This is the front half of the fairing round a gyroplane's rotor mast, between the body's roof and the head fairing. Measure from the mast's axis and from the floor. The rear half meets it in the plane across the axis. Two upright plates have their outer faces 39 mm to each side, each with an M4 thread 14 mm ahead of the axis at 825 mm. The head fairing starts at 902 mm: 174 mm wide, reaching 126 mm ahead, with a wall of 1.6 mm, and it needs M3 fixings 40 mm ahead on both sides at 910 mm. The roof comes as a CAD surface. Three 8 mm motor leads rise inside, up to 87 mm ahead of the axis at the roof and 80 mm higher up. It must come off forward with the rotor head in place. Air is the only load. Make 12 a year.

Two jobs meet here: a slim cover for the mast, and a seat for the wider fairing above. As sintered PA12, skin, ledge and screw bosses are one piece, and no tool has to be paid for by 12 pieces.

The skin is 1.6 mm. At the waist it is 106 mm wide, because M4 heads standing 49 mm from the axis must lie inside it, and it reaches about 96 mm ahead, clear of the leads. Above, it flares to meet the head fairing. The lower edge follows the roof with 0.2 mm of gap.

At 825 mm two tubular bosses bear on the plates. Their 8.4 mm counterbores sink the screws from outside, so the half draws off forward once they and the head fairing are off.

A 2.5 mm ledge closes the step at the top, but for a slit of about 1.4 mm between its edge and the head fairing's wall. On it a 2 mm collar rises to 916 mm inside the head fairing, and two 8 mm bosses with 4 mm holes take M3 inserts at 910 mm.

The model, in CadQuery:

```python
"""Front mast fairing."""

import math
import cadquery as cq

CLEAR = {3: 3.4, 4: 4.5, 5: 5.5, 6: 6.6, 8: 9}
BOND = 0.1  # gap behind the head fairing's wall; twice this at the roof
SEAM = 0.15  # each panel stops this far short of a seam


def sin(degrees):
    return math.sin(math.radians(degrees))


def cos(degrees):
    return math.cos(math.radians(degrees))


NOSE_Y, WIDEST_Y, SWEEP_Y, TAIL_Y = -620, 50, (175, 620), 850
NOSE_Z, POD_TOP, POD_BOTTOM, POD_HALF = 345, 752, 259, 226
PEAR_NOSE, PEAR_MIDDLE, PEAR_Y = (-0.5, 0.1, 0), (-0.32, 0.3, -0.3), 260  # how the section widens toward the belly
BOOM_DROOP, TAIL_R = 8, 42  # the boom dips under the rotor's rearward tilt
BOOM_Y, BOOM_Z = 125, 576  # at its front end
TAIL_Z = BOOM_Z - (TAIL_Y - BOOM_Y) * sin(BOOM_DROOP) / cos(BOOM_DROOP)
SKIN = 1.6
MAST = 50
MAST_Y = 60
MAST_ROWS = [(705, 66, 158, 210), (735, 60, 143, 206), (765, 55, 130, 203), (800, 54, 126, 202), (835, 54, 125, 202), (866, 54.5, 126, 202), (884, 60, 131, 202), (895, 71, 142, 202), (901, 82, 150, 202)]
HEAD_ROWS = [(902, 87, 156, 205), (912, 90.5, 161, 208), (932, 93.5, 165, 210), (980, 96, 167, 211), (1040, 98, 167, 211), (1115, 99.5, 167, 211)]
FAIRING_Y = 30
FAIRING_SEAM = 0
FAIRING_SCREW = (-14, 825)
COLLAR_Z = (899, 916)
PAD_T, PYLON_T = 10, 4
PYLON_X = MAST / 2 + PAD_T


def peg(start, way, d, length):
    return cq.Workplane(cq.Plane(origin=start, normal=way)).circle(d / 2).extrude(length)


def teardrop(front, rear, half, z, full=(2.3, 2.2)):
    """A streamlined outline, thickest at FAIRING_Y: round toward -Y, drawn out toward +Y. The higher "full", the longer it stays thick."""
    points = []
    for k in range(28):
        c, s = cos(k * 360 / 28), sin(k * 360 / 28)
        across = math.copysign(half * max(1 - abs(c) ** full[c < 0], 0) ** (0.5 if c > 0 else 0.7), s)
        points.append(cq.Vector(across, FAIRING_Y - c * (front if c > 0 else rear), z))
    return cq.Wire.assembleEdges([cq.Edge.makeSpline(points, periodic=True, parameters=list(range(29)))])


def ease(v):
    return (1 - math.cos(2.6 * max(v, 0))) / (1 - math.cos(2.6))


def blend(y, start, end):
    """Runs smoothly from 0 at the start to 1 at the end."""
    v = min(max((y - start) / (end - start), 0), 1)
    return v * v * (3 - 2 * v)


def pod_point(s, turn):
    """s runs from 0 at the nose over 1 at the widest section to 2 at the tail; turn from -90 at the belly to 90 on top."""
    y = NOSE_Y + (WIDEST_Y - NOSE_Y) * (1 - cos(90 * s)) if s < 1 else WIDEST_Y + (TAIL_Y - WIDEST_Y) * (s - 1)
    fore, aft = max(WIDEST_Y - y, 0) / (WIDEST_Y - NOSE_Y), max(y - WIDEST_Y, 0) / (TAIL_Y - WIDEST_Y)
    half = POD_HALF * math.sqrt(1 - fore ** 1.9) - (POD_HALF - TAIL_R) * ease(aft ** 1.3)
    top = NOSE_Z + (POD_TOP - NOSE_Z) * math.sqrt(1 - fore ** 1.65) - (POD_TOP - TAIL_Z - TAIL_R) * ease(aft ** 1.8)
    low = NOSE_Z - (NOSE_Z - POD_BOTTOM) * math.sqrt(1 - fore ** 2.2) + (TAIL_Z - TAIL_R - POD_BOTTOM) * blend(y, *SWEEP_Y)
    pear = sum((m + (n - m) * blend(y, PEAR_Y, NOSE_Y)) * sin(turn) ** (k + 1) for k, (n, m) in enumerate(zip(PEAR_NOSE, PEAR_MIDDLE)))
    return cq.Vector(half * cos(turn) * (1 + pear * (1 - ease(aft) ** 2)), y, (top + low) / 2 + (top - low) / 2 * sin(turn))


def pod(inset=0):
    """The whole pod as one solid, its surface moved inward by inset."""
    stations, sections = [0.02, 0.05, 0.09, 0.14, *(0.2 + 0.8 * k / 11 for k in range(12)), *(1 + k / 12 for k in range(1, 13))], []
    for s in stations:
        points = []
        for turn in (-90 + 180 * k / 16 for k in range(17)):
            out = (pod_point(s + 1e-4, turn) - pod_point(s - 1e-4, turn)).cross(pod_point(s, turn + 0.01) - pod_point(s, turn - 0.01)).normalized()
            points.append(pod_point(s, turn) - out * inset)
        if s in (stations[0], stations[-1]):
            end = points[8].y if s < 1 else TAIL_Y + inset / 4
            points = [cq.Vector(p.x, end, p.z) for p in points]
        points[0] = cq.Vector(0, points[0].y, points[0].z)
        points[-1] = cq.Vector(0, points[-1].y, points[-1].z)
        ways = [cq.Vector((8 * points[1].x - points[2].x) / 6, 0, 0), cq.Vector((points[-3].x - 8 * points[-2].x) / 6, 0, 0)]
        right = cq.Edge.makeSpline(points, ways, parameters=list(range(17)), scale=False)
        sections.append(cq.Wire.assembleEdges([right, right.mirror("YZ")]))
    return cq.Workplane(obj=cq.Solid.makeLoft(sections))


def column(rows, inset=0):
    """A streamlined upright body through rows of height, half width, front and rear."""
    sections = []
    for k, (z, half, front, rear) in enumerate(rows):
        (z0, half0, *_), (z1, half1, *_) = rows[max(k - 1, 0)], rows[min(k + 1, len(rows) - 1)]
        wall = inset * math.hypot(1, (half1 - half0) / (z1 - z0))
        past = 0.5 * (inset > 0) * ((k == len(rows) - 1) - (k == 0))
        sections.append(teardrop(front - wall, rear - 1.5 * wall, half - wall, z + past))
    return cq.Workplane(obj=cq.Solid.makeLoft(sections))


def seat(body, y, z):
    """Where a ray from inside leaves the body on the right, and the outward normal there."""
    ray = cq.Edge.makeLine(cq.Vector(0, y, z), cq.Vector(300, y, z))
    point = cq.Vector(max(v.X for v in ray.intersect(body.val()).Vertices()), y, z)
    normal = body.faces("not %PLANE").val().normalAt(point)
    return point, normal * math.copysign(1, normal.x)


def ring(outer, inner, z, height):
    """An upright band between two insets from the head fairing's lower outline."""
    _, half, front, rear = HEAD_ROWS[0]
    outside, inside = (teardrop(front - inset, rear - 1.5 * inset, half - inset, z) for inset in (outer, inner))
    return cq.Workplane(obj=cq.Solid.extrudeLinear(outside, [inside], cq.Vector(0, 0, height)))


low, high = COLLAR_Z
y, z = FAIRING_SCREW
point, out = seat(column(HEAD_ROWS), FAIRING_SEAM - 40, high - 6)

fairing = column(MAST_ROWS).cut(column(MAST_ROWS, SKIN))
fairing = fairing.cut(pod(-2 * BOND).translate((0, -MAST_Y, 0)))

# ledge and collar under the head fairing
fairing = fairing.union(ring(3, 11, low, 2.5))
fairing = fairing.union(ring(3.5, 5.5, low + 1, high - low - 1))

# screw bosses
collar_boss = peg(point, out * -1, 8, 11).intersect(column(HEAD_ROWS, SKIN + BOND))
pylon_boss = peg((PYLON_X + PYLON_T, y, z), (1, 0, 0), 12, 20).intersect(column(MAST_ROWS, SKIN / 2))
for boss in (collar_boss, pylon_boss):
    fairing = fairing.union(boss).union(boss.mirror("YZ"))

# screw holes
collar_hole = peg(point, out * -1, 4, 12)
head_hole = peg((PYLON_X + PYLON_T + 6, y, z), (1, 0, 0), 8.4, 20)
for hole in (collar_hole, head_hole):
    fairing = fairing.cut(hole).cut(hole.mirror("YZ"))
fairing = fairing.cut(peg((52, y, z), (-1, 0, 0), CLEAR[4], 104))

# the front half, up to the seam
front_half = cq.Workplane("XY", origin=(0, FAIRING_SEAM - SEAM - 200, 800)).box(400, 400, 400)
result = fairing.intersect(front_half)
```
